A hand-tilted camera on a small drone turns in two split bearings, and this piece closes the front half of the left one as seen from ahead, in plain view. Taking distances outward along the tilt axis from the camera's middle, the fixed rear half is a half drum of 6.5 mm radius from 9.7 to 16.9, with a V groove 0.25 mm deep round it at 15.9, a disc of 5 mm radius on its end out to 17.8 and a flat face in the plane of the axis; that face has a 1.5 mm hole at 11.3, 4.3 below the axis and 2.2 deep, and a pilot at 14.3, 3 above and 4.4 deep, for a 1.4 x 8 mm tapping screw. The camera's 4.5 mm trunnion ends at 12.4 and has a 3 x 1 mm O-ring at 10.95, on a 3 mm core, that must be squeezed enough to hold the camera's angle; 200,000 are needed a year.

Friction comes from the O-ring, so the half bore matters most. At 4.66 mm it leaves 0.83 mm for the 1 mm cord and clears the trunnion by 0.16 on the diameter.

Outside, the cap continues the rear half's drum of 6.5 mm radius. A shallow groove runs round it, and a disc of 5 mm radius finishes the end at 17.8 mm. It is an ABS moulding.

One screw from the front holds it. The head sits in a 3 mm counterbore, 4.2 mm ahead of the joint, which leaves 3.8 mm of the 8 mm screw for the 4.4 mm pilot. One screw alone would let the cap turn, so a 1.35 mm dowel, 1.8 mm long, enters the hole below the axis. Beyond the trunnion's end a pocket 3.8 mm deep takes out the thick middle, which would otherwise sink. Started at 13.5 mm, it would leave 6.5 - 2.33 = 4.2 mm of ABS round the bore, which can sink in plain view. So it starts at 12.4 mm and runs into the bore, which ends at 12.5, and its draft leaves no film of ABS between them. The joint face also has a 1.5 mm core hole, 2.7 mm deep, at 11.2 and 4 above the axis. That leaves about 3.4 mm at the thickest, just within the 3.5 mm or so that is usual for ABS. It is still thicker than the walls beside it, and a faint sink mark remains possible. The mould's gate therefore goes on the end that faces the camera, below the bore, where its mark is hidden and the holding pressure reaches the thick part.

The model, in CadQuery:

```python
"""Left cheek cap, as seen from ahead: drawn as the right one, then mirrored.

The origin is on the tilt axis at the camera's middle; in the result -x is outward, -y ahead and z up.
"""

import cadquery as cq

DRAFT = 1
PIN_DRAFT = 0.6
SLIP = 0.15
SMALL_HOLE = 1.5
SMALL_SINK = 3.0
CHEEK_R, CHEEK_X, CHEEK_DISC_R, CHEEK_DISC_X, CHEEK_GROOVE = 6.5, (9.7, 16.9), 5, 17.8, 15.9
CHEEK_SCREW, CHEEK_SEAT = (14.3, 3), 4.2
CHEEK_PIN = (11.3, -4.3)
CHEEK_CORING, CORING_DEPTH = (11.2, 4), 2.7
TRUNNION_END = 12.4
TRUNNION_BORE = 4.66
DOWEL_D = 1.5


def cheek():
    """Half of a body turned about the tilt axis from (x, radius), ahead of it."""
    (x0, x1), r = CHEEK_X, CHEEK_R
    groove = [(CHEEK_GROOVE - 0.25, r), (CHEEK_GROOVE, r - 0.25), (CHEEK_GROOVE + 0.25, r)]
    profile = [
        (x0, 0), (x0 + 0.2, r - 0.3), (x0 + 0.5, r),
        *groove,
        (x1 - 0.4, r), (x1 - 0.1, r - 0.4), (x1, CHEEK_DISC_R),
        (CHEEK_DISC_X - 0.5, CHEEK_DISC_R), (CHEEK_DISC_X - 0.2, CHEEK_DISC_R - 0.3), (CHEEK_DISC_X, 0),
    ]
    return cq.Workplane("XZ").polyline(profile).close().revolve(180, (0, 0), (1, 0))


def cheek_hollows():
    """The trunnion's bore and a pocket that runs into it and thins the middle beyond."""
    x0, x1, z0, z1 = TRUNNION_END, CHEEK_X[1] - 0.7, -4, 0.6
    outline = cq.Sketch().rect(x1 - x0, z1 - z0).vertices().fillet(0.8)
    pocket = (
        cq.Workplane("XZ", origin=((x0 + x1) / 2, 0, (z0 + z1) / 2))
        .placeSketch(outline)
        .extrude(3.8, taper=DRAFT)
    )
    start = CHEEK_X[0] - 0.5
    bore = (
        cq.Workplane("YZ", origin=(start, 0, 0))
        .circle(TRUNNION_BORE / 2)
        .extrude(TRUNNION_END + 0.1 - start)
    )
    return bore, pocket


def dowel(x, z, length, d):
    """A pin with a lead-in at its tip."""
    r = d / 2
    return (
        cq.Workplane("XY", origin=(x, 0, z))
        .polyline([(0, 0), (r, 0), (r, length - 0.3), (r - 0.3 * 0.7, length), (0, length)])
        .close()
        .revolve(360, (0, 0), (0, 1))
    )


def make_right_cheek_cap():
    bore, pocket = cheek_hollows()
    coring = cq.Workplane("XZ").moveTo(*CHEEK_CORING).circle(DOWEL_D / 2).extrude(CORING_DEPTH, taper=PIN_DRAFT)
    screw_hole = cq.Workplane("XZ").moveTo(*CHEEK_SCREW).circle(SMALL_HOLE / 2).extrude(CHEEK_SEAT)
    screw_sink = (
        cq.Workplane("XZ")
        .workplane(offset=CHEEK_SEAT)
        .moveTo(*CHEEK_SCREW)
        .circle(SMALL_SINK / 2)
        .extrude(CHEEK_R - CHEEK_SEAT)
    )
    return (
        cheek()
        .cut(bore)
        .cut(pocket)
        .cut(coring)  # thins the ABS above the bore
        .union(dowel(*CHEEK_PIN, 1.8, DOWEL_D - SLIP))
        .cut(screw_sink)
        .cut(screw_hole)
    )


result = make_right_cheek_cap().mirror("YZ")
```
